A tilt cylinder pushes a linkage through a cross pin. Your part joins the cylinder's rod to that pin.

Take the middle of the pin as datum. The rod is 25 mm in diameter, of weldable steel, and comes in square to the pin at the middle. The pin is 24.96 mm in diameter and must turn in your part without greasing. A steel arm stands on the pin at each side, with its inner face 52 mm from the middle. The arms take the force from the pin, so the pin should be held close to them. Nothing else limits the room.

The push is 26 kN in normal work and 64 kN at relief pressure. Movement is slow, outdoors, in dust and rain. We build 150 a year.

The force arrives in the middle but leaves at two arms 104 mm apart. A narrow eye would make the 25 mm pin span that distance. A cross tube carries the bending instead and holds the pin near the arms.

The tube is 103 mm long, which leaves 0.5 mm to each arm. Its bore is 28 mm, for a standard dry bush of 25 × 28 × 25 mm pressed in at each end. At 64 kN each bush sees 51 MPa.

With an outside diameter of 41.275 mm the wall is 6.6 mm. Taking the push as a point load, bending is 32 kN × 39 mm = 1.25 kN m, or 230 MPa on 5,440 mm³. S355 carries this rare peak and welds well to the rod. In normal work the stress is about 93 MPa.

The piece is turned, with its bore left 0.5 mm small. Welding the rod to one side bows the tube, so the bore is finished to 28 H7 after welding, through both seats in one setting. Chamfers of 0.8 mm lead the bushes in.

The part in FreeCAD (millimetres):

```python
"""Knee boss. The pin lies along z; the origin is in one end face, 51.5 mm from the middle of the pin."""

import FreeCAD as App
import Part
from FreeCAD import Vector

BUSH = 28
SLIM_BOSS = 41.275
ROCKER_Y = 52

length = 2 * ROCKER_Y - 1
edge = 0.8

part = Part.makeCylinder(SLIM_BOSS / 2, length).cut(Part.makeCylinder(BUSH / 2, length))
rims = [e for e in part.Edges if isinstance(e.Curve, Part.Circle)]
part = part.makeChamfer(edge, rims)

result = part
Part.show(result)
```
